Behind a panel-mounted D-sub connector, two 4-40 UNC jackposts need threads to screw into, because no spanner fits there. The posts stand 25 mm apart, one each side of the connector's centre. Their studs are 6 mm long, and 2.3 mm of that is taken up by flange and panel. The connector's body, with its wires already soldered on, fills an area 10.4 mm wide and 19 mm long between them. Along the line of the posts a lid lies 15.1 mm from the centre on one side; the enclosure is open sideways. Each post is tightened with 0.5 N·m, and a cable screwed to them may be pulled with 50 N. Yearly need: 100 pieces.

The wires are already on, so a closed frame couldn't be fitted. The plate is a C that slides in from the side round the connector's body, and it carries both threads, so neither can turn.

It is 304 sheet, 2.5 mm thick. That gives 2.5 / 2.845 = 0.88 diameters of thread, and the stud still stands 1.2 mm out at the back, so the thread is used in full. Tightening with 0.5 N·m loads a post with about 880 N, far above the cable's 50 N.

The length of 29.5 mm leaves 0.35 mm to the lid and 0.83 mm of metal outside each thread; 1.28 mm remains toward the cut-out. With so little metal the threads must sit exactly, so the outline is laser-cut and the holes are drilled and tapped in a jig.

The model, in build123d:

```python
"""Nut plate."""

from build123d import *

UNC_4 = 2.845  # 4-40 UNC, the thread of a D-sub cable's jackscrews
PITCH = {2: 0.4, 2.5: 0.45, UNC_4: 0.635, 3: 0.5, 5: 0.8}
MOUTH = {2: 2.4, 3: 3.6}  # chamfer at the start of a thread
TAP_RUN_OUT = 2  # drilled beyond the thread in a blind hole
DSUB_SPAN = 25
DSUB_CUT = (11, 19.6)
NUT_PLATE_X, NUT_PLATE_L, NUT_PLATE_T = (-3, 10), 29.5, 2.5  # behind the D-sub, where no spanner has room; x from the D-sub's middle
X, Y, Z = Vector(1, 0, 0), Vector(0, 1, 0), Vector(0, 0, 1)


def on(point, normal, along=None):
    """A place on a face: z points out of it."""
    return Plane(point, along or (Y if abs(normal.X) else X), normal).location


def between(x0, x1, y0, y1, z0=0):
    """The centre and the sides of a rectangle from its limits."""
    return ((x0 + x1) / 2, (y0 + y1) / 2, z0), abs(x1 - x0), abs(y1 - y0)


def oblong(plane, x0, x1, y0, y1, radius=0):
    centre, w, h = between(x0, x1, y0, y1)
    with BuildSketch(plane) as sketch:
        with Locations(centre):
            RectangleRounded(w, h, radius) if radius else Rectangle(w, h)
    return sketch.sketch


def bore(d, depth, sink=0):
    """What a drill takes away under a face, with its point and a 90 degree countersink."""
    r, s = d / 2, max(sink, d) / 2
    with BuildPart() as hole:
        with BuildSketch(Plane.XZ):
            Polygon((0, 0), (0, -depth - 0.6 * r), (r, -depth), *([(r, r - s)] if sink else []), (s, 0), align=None)
        revolve(axis=Axis.Z)
    return hole.part


def tapped(places, size, depth, blind=False, mouth=True):
    return [{"at": p, "tap": size, "depth": depth, "blind": blind, "countersink": MOUTH[size] if mouth else 0} for p in places]


def drilled(holes):
    """The cutters for a table of holes; threads stand at their major diameter."""
    cutters = []
    for hole in holes:
        cutters.append(hole["at"] * bore(hole.get("tap") or hole["d"], hole["depth"], hole.get("countersink", 0)))
        if "tap" in hole and hole["blind"]:
            cutters.append(hole["at"] * bore(hole["tap"] - PITCH[hole["tap"]], hole["depth"] + TAP_RUN_OUT))
    return cutters


def above(spots, z):
    return [on((x, y, z), Z) for x, y in spots]


NUT_PLATE_HOLES = tapped(above([(0, s * DSUB_SPAN / 2) for s in (-1, 1)], NUT_PLATE_T), UNC_4, NUT_PLATE_T, mouth=False)

with BuildPart() as plate:  # it slides in from the box's open side, round the wired socket
    extrude(oblong(Plane.XY, *NUT_PLATE_X, -NUT_PLATE_L / 2, NUT_PLATE_L / 2, 1), NUT_PLATE_T)
    extrude(oblong(Plane.XY, -DSUB_CUT[0], DSUB_CUT[0] / 2, -DSUB_CUT[1] / 2, DSUB_CUT[1] / 2, 2), NUT_PLATE_T, mode=Mode.SUBTRACT)
    add(drilled(NUT_PLATE_HOLES), mode=Mode.SUBTRACT)

result = plate.part
```
